- Joins three pipes at a top corner of a cable robot's cube frame, and carries a winch and its line guide.
- Datum: where the pipe axes cross. x points level to the cube's middle, z up, right-handed.
- Pipes: 32 mm outside. Two lie level, 45° either side of x; one stands below. Ends stop 29 mm from the datum. Each end has a 6 mm notch across it and, 21 mm in, a 2.3 mm hole through both walls, square to the notch. The posts are already screwed fast at the bottom, with these holes along x.
- Four such corners, already joined by their rails, are lowered onto four posts at once.
- Winch: flat foot at z = 21, with M3 screws at (-10, 1) and (12, 6) reaching 5 mm below it.
- Line: leaves the winch at x = 45.8, z = 35.2, up to 9.4 mm to either side. It passes a ceramic guide at y = 0 (body 5 x 5 mm, rim 7 x 1 mm below) and may slant 12° at most.
- Line pull: 11 N, down and inward.
- Indoors. Four a year.

Three sockets, a winch seat and a guide bracket in one piece suit filament printing; PETG is tough enough for screwed sockets. It prints upside down on the winch's face.

- Sockets are 42 mm outside, 32.4 mm in the bore and 48 mm deep. The lying bores have a 40° hipped roof, which needs no support.
- A 2.9 x 38 tapping screw crosses each socket. The bore sits 0.2 mm off axis, away from the screw's head, so the tightened pipe lies on the axis.
- A 5.6 mm key on each floor enters the pipe's notch and lines up the holes.
- The post socket's mouth widens to 38.4 mm, so a post may stand 3 mm off and still enter.
- The middle has no bores, which leaves room for two M3 inserts in 7 mm deep holes.
- An 11 mm wide corbel between the rail sockets holds the guide at z = -21. That is 51 mm from the line's exit to the guide's top, so the slant is about 10°. Its 42° slope prints without support.

The part in build123d (millimetres):

```python
"""Top joint, drawn as it prints: the origin is the brief's datum, but x and y run along the two rails, and z points down the post."""

import math
from build123d import *

PIPE_D = 32
SOCKET_D, SOCKET_REACH = 42, 77  # the reach counts from where the three pipe axes cross
SOCKET_BORE, SOCKET_DEPTH = 32.4, 48
BORE_ROOF, ROOF_SLOPE = 17.7, 40  # the lying bores have a hipped roof, which prints without support
CORNER_R = 3
RAIL_LEAD_IN, POST_LEAD_IN = 1.2, 3
SCREW_AT, SCREW_POCKET = 50, 6.2  # a tapping screw crosses each socket and bites in both walls of its pipe
SCREW_L = 38
NOTCH_D, KEY_PLAY = 6, 0.4  # a notch across each pipe end sits on a key on the socket's floor, and so lines up the screw's holes
SOCKET_R = SOCKET_D / 2
PIPE_STOP = SOCKET_REACH - SOCKET_DEPTH
BORE_SHIFT = (SOCKET_BORE - PIPE_D) / 2  # away from the screw's head, so that the pipe lies on the joint's axis when it is drawn tight
AXLE_X = 37
SPOOL_D = 18
GROOVE_W = 0.65
GROOVE_ANGLE = 60
MOUNT_SCREWS = [(-10, 1), (12, 6)]
M3_CLEAR = 3.5
INSERT_D = 4
INSERT_HOLE = 7
EYELET_L = 5
EYELET_SEAT, CORBEL_W, CORBEL_SLOPE = 5.1, 11, 42
EYELET_DROP = SOCKET_D  # so far under the spool that the line leaves its groove at 10 degrees at most
LINE_D = 0.4
GROOVE_ROOT = (SPOOL_D - GROOVE_W / math.tan(math.radians(GROOVE_ANGLE / 2))) / 2
LINE_R = GROOVE_ROOT + LINE_D / 2 / math.sin(math.radians(GROOVE_ANGLE / 2))
EYELET_X = AXLE_X + LINE_R
ON_BASE = (Align.CENTER, Align.CENTER, Align.MIN)
UNDER = (Align.CENTER, Align.CENTER, Align.MAX)
DIAGONAL = Vector(1, 1, 0).normalized()
SOCKETS = [(Vector(1, 0, 0), Vector(0, -1, 0), RAIL_LEAD_IN), (Vector(0, 1, 0), Vector(-1, 0, 0), RAIL_LEAD_IN), (Vector(0, 0, 1), -DIAGONAL, POST_LEAD_IN)]
SCREW_SEATS = [Plane(along * SCREW_AT + out * SCREW_L / 2, z_dir=out).location for along, out, _ in SOCKETS]
TURNED_OVER = Rot(0, 0, 90) * Rot(180, 0, 0)  # a top joint stands flat face up
WINCH_ON_JOINT = TURNED_OVER * Pos(0, 0, SOCKET_R) * Rot(0, 0, 45)


def three_way_joint():
    """Rail sockets along x and y with a flat side, and a post socket along z with one square corner."""
    with BuildPart() as joint:
        for plane in (Plane.YZ, Plane((0, 0, 0), (-1, 0, 0), (0, 1, 0))):
            with BuildSketch(plane):
                Circle(SOCKET_R)
                Rectangle(SOCKET_D, SOCKET_R, align=(Align.CENTER, Align.MAX))
            extrude(amount=SOCKET_REACH)
        with BuildSketch(Plane.XY.offset(-SOCKET_R)) as post_socket:
            Circle(SOCKET_R)
            Rectangle(SOCKET_R, SOCKET_R, align=Align.MAX)
            fillet(post_socket.vertices().sort_by(Axis((0, 0, 0), DIAGONAL))[0], CORNER_R)
        extrude(amount=SOCKET_R + SOCKET_REACH)
        eave = Vector(0, SOCKET_BORE / 2).rotate(Axis.Z, -ROOF_SLOPE)
        roof_half = eave.X - (BORE_ROOF - eave.Y) / math.tan(math.radians(ROOF_SLOPE))
        for along, out, lead_in in SOCKETS:
            lying = along.Z == 0
            plane = Plane(-out * BORE_SHIFT, Vector(0, 0, 1).cross(along) if lying else out, along)
            with BuildSketch(plane.offset(PIPE_STOP)):
                Circle(SOCKET_BORE / 2)
                if lying:
                    Polygon((-eave.X, eave.Y), (eave.X, eave.Y), (roof_half, BORE_ROOF), (-roof_half, BORE_ROOF), align=None)
            extrude(amount=SOCKET_DEPTH, mode=Mode.SUBTRACT)
            with Locations(plane.offset(SOCKET_REACH)):  # lead-in; a rail's stays under the roof, whose edge prints as a straight bridge
                Cone(SOCKET_BORE / 2 - lead_in, SOCKET_BORE / 2 + lead_in, 2 * lead_in, align=UNDER, mode=Mode.SUBTRACT)
            with Locations(Plane(along * PIPE_STOP, z_dir=along.cross(out))):  # key
                Cylinder((NOTCH_D - KEY_PLAY) / 2, 2 * BORE_ROOF + 1)
        with Locations(*SCREW_SEATS):
            Hole(M3_CLEAR / 2, SOCKET_D)
            Cylinder(SCREW_POCKET / 2, SOCKET_R, align=ON_BASE, mode=Mode.SUBTRACT)
    return joint.part


body = three_way_joint()
seat, tip = EYELET_DROP - SOCKET_R, EYELET_X + CORBEL_W / 2
with BuildPart() as joint:
    add(body)
    # A corbel between the rail sockets carries the line's eyelet
    with BuildSketch(Plane.XY.offset(seat).rotated((0, 0, 45))):
        with Locations((tip / 2, 0)):
            SlotOverall(tip, CORBEL_W)
    block = extrude(amount=-SOCKET_D, mode=Mode.PRIVATE)
    slope = Plane(DIAGONAL * tip + Vector(0, 0, seat - EYELET_L), z_dir=Vector(0, 0, math.tan(math.radians(CORBEL_SLOPE))) - DIAGONAL)
    add(split(block, slope, mode=Mode.PRIVATE))
    with Locations(DIAGONAL * EYELET_X + Vector(0, 0, seat)):
        Cylinder(EYELET_SEAT / 2, SOCKET_D, align=UNDER, mode=Mode.SUBTRACT)
    with Locations(*[WINCH_ON_JOINT * Pos(x, y) for x, y in MOUNT_SCREWS]):
        Cylinder(INSERT_D / 2, INSERT_HOLE, align=UNDER, mode=Mode.SUBTRACT)

result = joint.part
```
